- A front and a rear clamp squeeze a transformer's lower yoke and carry core and coils.
- Datum: centreline and pad tops, seen from outside; "out" is from the face towards the core.
- Yoke: 382 mm long, 96 to 166 mm up. Coil blocks stand at 166 mm.
- M8 clamp bolts: ±78 mm, 87 up; ±201, 146 up. Tie straps, M8: ±156, 73 up.
- Rubber pads, 44 × 36 mm: ±222, centred 29 out, with 15 mm bush necks.
- Front, M6: board brackets ±190, 58 and 78 up; earth link +55, 68 up. M8 earth strap, bolted from below into a weld nut on the foot: −130, 35 out.
- Rear, M6 earths: −190, −34 and +122, 78 up; ±55, 68 up.
- Air must pass through below the yoke.
- Lift at twice the weight: 650 N a pad.
- Side walls: ±262 mm.
- Varnished and baked; 800 a year.

Each clamp has to press on the yoke and also stand on rubber 96 mm below it. An angle does both. It is S235 sheet, 4 mm thick, laser cut, folded once and painted, with the earth seats left bare for contact.

The web is 166 mm high. It covers the yoke's full height, and its upper edge supports the coil blocks. The foot is 48 mm deep and the clamp 488 mm long, just enough to cover the pads.

In a lift, 650 N acts 27 mm from the middle of the web. If only the 44 mm above the pad resists, the stress is 650 × 27 / (44 × 4² / 6) = 150 MPa, about two thirds of yield.

Six 40 mm holes below the yoke open 75 cm² for air between the space under the core and the coil fronts.

Front and rear need different small holes. The laser cuts both sets in every clamp, so one folded part serves both places. The front clamps then get the earth strap's weld nut, before paint.

The part in OpenSCAD (millimetres):

```openscad
// Lower clamp.

$fn = 96;

CORNER_R = 3;
STEEL_T = 4;  // rails and core clamps
RAIL_TOP = 184;
LEG_W = 70;
STACK = 110;
LEG_PITCH = 156;
WINDOW_H = 250;
CORE_Z = 485;  // middle of core and coils
CORE_W = 2 * LEG_PITCH + LEG_W;
YOKE_Z = (WINDOW_H + LEG_W) / 2;  // from the middle
SLEEVE_D = 18;
YOKE_BOLT_X = LEG_PITCH / 2;
YOKE_BOLT_Z = YOKE_Z + (LEG_W + SLEEVE_D) / 2;
END_BOLT_X = CORE_W / 2 + 10;
END_BOLT_Z = WINDOW_H / 2 + 20;
LINER_T = 1;
EARTH_STRIP_X = -55;
CLAMP_Y = STACK / 2 + LINER_T;  // inner face of a clamp
CLAMP_LENGTH = 488;
CLAMP_FOOT = 48;
AIR_HOLE_D = 40;  // in the lower clamps, under the yoke
AIR_HOLE_Z = 42;
AIR_HOLE_PITCH = 54;
AIR_HOLES = 6;
TIE_BOLT_Z = 267;
PAD_X = 222;
PAD_Y = 85;
PAD_T = 10;
BUSH_NECK = 15;
CLAMP_Z = RAIL_TOP + PAD_T;
TAIL_X = 34;
BOARD_Z = 262;
BOLT_PAIR = 20;
BOARD_ROWS = [BOARD_Z - BOLT_PAIR / 2, BOARD_Z + BOLT_PAIR / 2];
BRACKET_HOLE_AT = 18;
BRACKET_X = 208;
EARTH_X = -130;
STRAP_BOLT_Y = -91;  // in the foot of the front clamp
BOND_X = -EARTH_STRIP_X;
// in the web: shield leads, bond and core earth strip; the third shield lead shares a bracket hole
EARTH_HOLES = [
    [LEG_PITCH - TAIL_X, BOARD_ROWS[1]],
    [-TAIL_X, BOARD_ROWS[1]],
    [-BOND_X, BOARD_Z],
    [BOND_X, BOARD_Z]
];
CLEAR_M6 = 6.6;
CLEAR_M8 = 9;
WELD_NUT_HOLE = 10.5;

CLAMP_H = CORE_Z - WINDOW_H / 2 - CLAMP_Z;
BEND_R = STEEL_T;  // inside the bend
eps = 0.1;

function arc(centre, r, from, to, steps = 24) =
    [for (i = [0:steps]) let (a = from + (to - from) * i / steps) centre + r * [cos(a), sin(a)]];

// Section of the bent sheet: foot to the left, web upwards, both a little too long.
module section() {
    outer_r = BEND_R + STEEL_T;
    centre = [-outer_r, outer_r];
    polygon(concat(
        [[-CLAMP_FOOT - eps, 0]],
        arc(centre, outer_r, -90, 0),
        [[0, CLAMP_H + eps], [-STEEL_T, CLAMP_H + eps]],
        arc(centre, BEND_R, 0, -90),
        [[-CLAMP_FOOT - eps, STEEL_T]]
    ));
}

// Outline of a flange with its two free corners rounded; it starts a little below the heel.
module flange(reach) {
    x = CLAMP_LENGTH / 2;
    polygon(concat(
        [[-x, -1], [x, -1]],
        arc([x - CORNER_R, reach - CORNER_R], CORNER_R, 0, 90),
        arc([CORNER_R - x, reach - CORNER_R], CORNER_R, 90, 180)
    ));
}

module folded_plate() {
    intersection() {
        rotate([90, 0, 90]) linear_extrude(height = CLAMP_LENGTH + 2, center = true) section();
        translate([0, 0, CLAMP_H + 1]) rotate([180, 0, 0])
            linear_extrude(height = CLAMP_H + 2) flange(CLAMP_FOOT);
        translate([0, 1, 0]) rotate([90, 0, 0])
            linear_extrude(height = CLAMP_FOOT + 2) flange(CLAMP_H);
    }
}

module web_hole(x, z, d) {
    translate([x, eps, z]) rotate([90, 0, 0]) cylinder(d = d, h = STEEL_T + 2 * eps);
}

module foot_hole(x, y, d) {
    translate([x, y, -eps]) cylinder(d = d, h = STEEL_T + 2 * eps);
}

// The holes for yoke bolts, end bolts and tie straps.
module clamp_holes() {
    bolts = [
        [YOKE_BOLT_X, CORE_Z - YOKE_BOLT_Z],
        [END_BOLT_X, CORE_Z - END_BOLT_Z],
        [LEG_PITCH, TIE_BOLT_Z]
    ];
    for (p = bolts, s = [-1, 1])
        web_hole(s * p[0], p[1] - CLAMP_Z, CLEAR_M8);
}

// Origin at the middle of the heel; the foot points to -y. Front and rear clamp are alike, and core and coils stand on their feet.
module lower_clamp() {
    difference() {
        folded_plate();
        clamp_holes();
        // board brackets
        for (s = [-1, 1], z = BOARD_ROWS)
            web_hole(s * (BRACKET_X - BRACKET_HOLE_AT), z - CLAMP_Z, CLEAR_M6);
        for (p = EARTH_HOLES)
            web_hole(p[0], p[1] - CLAMP_Z, CLEAR_M6);
        for (i = [0:AIR_HOLES - 1])
            web_hole((i - (AIR_HOLES - 1) / 2) * AIR_HOLE_PITCH, AIR_HOLE_Z, AIR_HOLE_D);
        for (s = [-1, 1])
            foot_hole(s * PAD_X, CLAMP_Y - PAD_Y, BUSH_NECK + 0.5);
        // earth strap
        foot_hole(EARTH_X, CLAMP_Y + STRAP_BOLT_Y, WELD_NUT_HOLE);
    }
}

lower_clamp();
```
